- Joins a turning hub to one leg of a U-shaped hand lever, at the side of a machine.
- Datum: hub axis and the hub's outer face.
- Hub: 48 mm across, four M5 threads on a 24 mm square.
- The lever's leg stands on a 21.7 mm round peg with an M8 thread in its end. The peg's seat is 75 mm from the axis, and its centreline is 9 mm inboard of the hub's face.
- The machine's housing begins 27 mm inboard of the hub's face.
- Load: 125 N at 362 mm from the axis, in the direction of turning, either way. That is half of a 250 N pull at the middle of the grip.
- Visible, handled daily, indoors.
- 800 a year.

The arm needs one face against the hub and another at right angles under the peg. A slice of aluminium angle gives both with no bend or weld, so I saw it from 100 x 50 x 5 mm 6061-T6, cut the short leg down to 28 mm, drill it in a jig, round its outer edges and powder-coat it.

The long leg lies on the hub and the short leg turns inboard under the peg, where it ends 4 mm short of the housing. A width of 45 mm nearly matches the hub and leaves 10.5 mm outside the screw centres.

The short leg is the weak place, because the lever twists it: 125 N x 0.287 m = 36 N m on a 45 x 5 mm section gives at most about 100 MPa of shear, below the alloy's yield in shear of roughly 140 MPa. In the long leg, bending at the upper screws is 44 N m, or 33 MPa.

Sawn angle has sharp edges all round, and the arm swings beside the user's hands. Its outer edges are therefore rounded by 1 mm before it is coated; the powder also holds better on them then. The peg stands 3 mm inside the nearest edges, so it keeps its whole seat.

The part in CadQuery (millimetres):

```python
"""Arm.

The origin is the outer corner where the legs meet, at mid-width. x runs from the
peg's seat toward the hub axis, which is at x = 75; y runs inboard from the arm's
outer face, and the hub's face is at y = 5. ARM_X and HANDLE_X are measured from
the machine's middle.
"""

import cadquery as cq

CLEAR = {4: 4.5, 5: 5.5, 6: 6.6, 8: 9}
HANDLE_X = 236
ARM_X, ARM_T, ARM_W, ARM_L, ARM_FLANGE, ARM_TOP = 245, 5, 45, 100, 28, 75
HUB_SCREWS = 24
EDGE_R = 1  # the arm swings beside the user's hands

arm = (
    cq.Workplane("XY")
    .polyline([(0, 0), (ARM_L, 0), (ARM_L, ARM_T), (ARM_T, ARM_T), (ARM_T, ARM_FLANGE), (0, ARM_FLANGE)])
    .close()
    .extrude(ARM_W / 2, both=True)
    .edges(-cq.selectors.NearestToPointSelector((ARM_T, ARM_T, 0)))  # all but the inner corner
    .fillet(EDGE_R)
)
arm = (
    arm.copyWorkplane(cq.Workplane("XZ", origin=(ARM_TOP, 0, 0)))
    .rarray(HUB_SCREWS, HUB_SCREWS, 2, 2)
    .circle(CLEAR[5] / 2)
    .cutBlind(-ARM_T)
)
arm = (
    arm.copyWorkplane(cq.Workplane("YZ", origin=(0, ARM_X + ARM_T - HANDLE_X, 0)))
    .circle(CLEAR[8] / 2)
    .cutBlind(2 * ARM_T)
)

result = arm
```
